The frame of a turning welding table is welded from 100 x 50 mm tube with 4 mm walls, lying flat. Its two long sides carry bright steel strips, 100 mm wide and 12 mm thick, 600 mm apart. The short end tubes between them need a strip as well, and that strip has to hold the table.
- Four M12 x 80 screws come up from the supporting bracket. Washer, bracket, shims and tube use 69.5 mm of their length. Inside the tube each screw runs through a welded-in steel sleeve, 14 mm in bore, 20 mm outside and as long as the tube is high, which keeps the tube from being crushed.
- Screw positions from the strip's middle: ±22 mm across, ±80 mm along.
- Upside down, up to 2.5 kN hangs on these four screws. At the driven end they also pass on up to 1,960 N m about the table's long axis.
- At the undriven end, welding current of 350 A passes here.
- The top must stay smooth, since jigs are slid over it.
- 800 a year.

The tube's own 4 mm wall would give an M12 screw little more than two turns of thread, and nobody can get a nut inside the tube. So the strip is the nut.

At 12 mm thick it is level with the long strips. The screws reach 10.5 mm into it, six turns, and their tips stay 1.5 mm under the surface where jigs slide. Hanging upside down, each thread carries 2.5 / 4 = 0.63 kN of weight. The drive's peak torque adds 1,960 / (4 x 0.08) = 6.1 kN, and even the sum is little for M12.

It is a plain rectangle, 100 x 600 mm, which fills the gap between the long strips and covers the end tube. I cut it by laser from S235 and weld it on. The four threads are tapped afterwards, in line with the holes through the tube. The steel is left bright, because paint would stand in the current's way. Its rims are broken by 0.3 mm.

The part in CadQuery (millimetres):

```python
"""End strip."""

import cadquery as cq

EDGE_BREAK = 0.3  # on the cut edges of large plates and tubes that a hand meets
FRAME_W = 800
TUBE_W = 100
STRIP_T = 12
FRAME_BOLTS = [(x, y) for x in (-22, 22) for y in (-80, 80)]

END_L = FRAME_W - 2 * TUBE_W

result = (
    cq.Workplane("XY")
    .rect(TUBE_W, END_L)
    .extrude(STRIP_T)
    .faces("<Z or >Z")
    .edges()
    .chamfer(EDGE_BREAK)
    .cut(cq.Workplane("XY").pushPoints(FRAME_BOLTS).circle(12 / 2).extrude(STRIP_T))
)
```
